We need a pinion that turns a toy crane's deck. Heights are measured down from the underside of the plate above it.

It drives a nylon wheel with 54 teeth, module 0.8, 20 degrees, profile shifted inward by 0.4 module. The wheel's teeth lie from 0.5 to 4.5 mm down, and its axis is 25.24 mm away. The reduction is 6 to 1.

A cross-section shaft, 4.2 mm over ribs 1.6 mm thick, runs right through the pinion's place from a bridge 23.4 mm down. The pinion is pushed on by hand, and nothing else holds it.

A clutch in the wheel slips at 0.11 N m, so the pinion never sees more than 0.018 N m. It turns at about 150 rpm, unlubricated, in a child's hands and in household dust. One per kit, 20,000 a year.

Six to one from 54 teeth gives 9 teeth, and the difficulty is fitting a 4.2 mm shaft inside them. Unshifted, the root radius would be 2.6 mm and leave 0.5 mm over the shaft's ribs. Shifting the profile outward by 0.4 module matches the wheel and raises the root to 2.92 mm, which leaves 0.8 mm.

That wall is still too thin to be stretched by a press fit. So the bore grips only near the far end, under a plain 7.4 mm hub with 1.6 mm of wall. The kit's usual cross bore would fail in this: its straight 4.8 mm would reach 1.1 mm under the teeth with the full squeeze of 0.07 mm, and from there it would open by 0.6 degrees, only 0.08 mm in 3.7 mm, and so pinch to within 0.4 mm of the teeth's free end. Along all 4.8 mm of the teeth the bore is therefore wider: 4.3 mm over 1.7 mm ribs next to the hub, opening by the same 0.6 degrees to 4.4 mm over 1.8 mm at the free end. That clears the shaft by at least 0.05 mm all round and leaves 0.7 mm of wall at the thinnest; the hub's 3.7 mm do the gripping.

The teeth are 4.8 mm long and overlap the wheel's 4 mm at both ends. The whole pinion is 8.5 mm long, well clear of the bridge.

Tooth force is 0.018 N m / 3.6 mm = 5 N, a root stress of roughly 5 MPa. Acetal carries that and runs dry against nylon. It is injection moulded with the teeth wholly in one half, so no parting line crosses them.

The part in build123d (millimetres):

```python
"""Slew pinion. Its toothed end lies on z = 0, 0.1 mm under the plate, and z points down."""

import math
from build123d import *

MARGIN = 4.7  # half the width of the kit's beams
DRAFT = 1
SLOPE = math.tan(math.radians(DRAFT))
SHAFT, SHAFT_RIB = 4.2, 1.6  # cross section
GRIP = 0.07  # a cross bore is so much smaller than the shaft
BORE_PLAY = 0.1  # under the teeth it is at least so much larger
BORE_LAND, BORE_DRAFT = 2.4, 0.6
BOSS = 7.4  # round a cross bore
Z = Vector(0, 0, 1)


def turned(profile):
    """A body of revolution about z from its (radius, z) outline."""
    with BuildPart() as body:
        with BuildSketch(Plane.XZ):
            Polygon(*profile, align=None)
        revolve(axis=Axis.Z)
    return body.part


def post(diameter, root, tip):
    """A round boss, or the core of a hole, that narrows by the draft from the height root to the height tip."""
    return turned([(0, root), (diameter / 2, root), (diameter / 2 - abs(tip - root) * SLOPE, tip), (0, tip)])


def drafted(section, root, tip, angle=DRAFT):
    """A prism of a sketch on z = 0, from the height root to the height tip, toward which it narrows."""
    neutral = Plane((0, 0, root), z_dir=Z * (tip - root))
    with BuildPart() as prism:
        extrude(section.moved(Pos(0, 0, root)), amount=abs(tip - root), dir=neutral.z_dir)
        draft(prism.faces().filter_by(Plane.XY, reverse=True), neutral, angle)
    return prism.part


def cross(less=0.0):
    with BuildSketch() as section:
        Rectangle(2 * SHAFT, SHAFT_RIB - less)
        Rectangle(SHAFT_RIB - less, 2 * SHAFT)
        Circle((SHAFT - less) / 2, mode=Mode.INTERSECT)
    return section.sketch


def cross_bore(low, high, waist=0):
    """Grips the shaft on a straight land to each side of the waist, where the cores meet, and opens from there by their draft."""
    section, start, stop = cross(GRIP), max(low, waist - BORE_LAND), min(high, waist + BORE_LAND)
    mouths = [drafted(section, land, end, -BORE_DRAFT) for land, end in ((start, low), (stop, high)) if end != land]
    with BuildPart() as bore:
        extrude(section.moved(Pos(0, 0, start)), amount=stop - start)
        if mouths:
            add(mouths)
    return bore.part


MODULE = 0.5
BACKLASH = 0.1
SLEW_MODULE = 0.8
SLEW_PINION = 9
SLEW_SHIFT = 0.4
GEAR_HUB = 2 * MARGIN - 0.9  # length of the whole pinion
SLEW_FACE = (0.4, 4.4)  # where the wheel's teeth lie along z; the pinion's own run 0.4 mm past them at both ends


def pillar(x, y, diameter, root, tip):
    """A drafted round boss or core of that diameter at its tip."""
    return post(diameter + 2 * abs(tip - root) * SLOPE, root, tip).moved(Pos(x, y))


def cut(body, *tools):
    with BuildPart() as part:
        add(body)
        for group in tools:
            add(list(group), mode=Mode.SUBTRACT)
    return part.part


def teeth(count, shift, low, high, addendum=1.0, lean=0.0, module=MODULE):
    """A spur gear, 20 degrees. A pinion (shifted outward) has a tooth on x, a wheel a gap; lean is its draft at the top."""
    pitch, pressure = module * count / 2, math.radians(20)
    base, tip, root = pitch * math.cos(pressure), pitch + module * (addendum + shift), pitch - module * (1.25 - shift)
    involute = lambda r: math.sqrt(max(r * r / base / base - 1, 0)) - math.acos(min(base / r, 1))
    half = lambda r: module * (math.pi / 2 + 2 * shift * math.tan(pressure) - BACKLASH) / 2 / pitch + involute(pitch) - involute(r)
    start, step = max(base, root), 2 * math.pi / count

    def outline(z, less):
        point = lambda r, a: Vector((r - less) * math.cos(a), (r - less) * math.sin(a), z)
        edges = []
        for k in range(count):
            middle = (k + (0.5 if shift < 0 else 0)) * step
            rise, fall = ([point(r, middle + side * (half(r) - less / r)) for r in (root, start, (start + tip) / 2, tip)] for side in (-1, 1))
            edges += [Edge.make_line(*flank[:2]) for flank in (rise, fall) if start > root]
            edges += [Edge.make_three_point_arc(*rise[1:]), Edge.make_line(rise[3], fall[3]), Edge.make_three_point_arc(*fall[:0:-1])]
            edges.append(Edge.make_line(fall[0], point(root, middle + step - half(root) + less / root)))
        return Wire(edges)

    return Solid.make_loft([outline(low, -lean / 2), outline(high, lean / 2)], ruled=True) if lean else Solid.extrude(Face(outline(low, 0)), Z * (high - low))


low, high = SLEW_FACE
with BuildPart() as part:
    add([teeth(SLEW_PINION, SLEW_SHIFT, 0, high + low, 0.8, module=SLEW_MODULE), pillar(0, 0, BOSS, high + low, GEAR_HUB)])

clearance = drafted(cross(-BORE_PLAY), high + low, 0, -BORE_DRAFT)  # keeps the thin toothed wall off the shaft; only the hub grips
result = cut(part.part, [cross_bore(0, GEAR_HUB, GEAR_HUB - BORE_LAND)], [clearance])
```
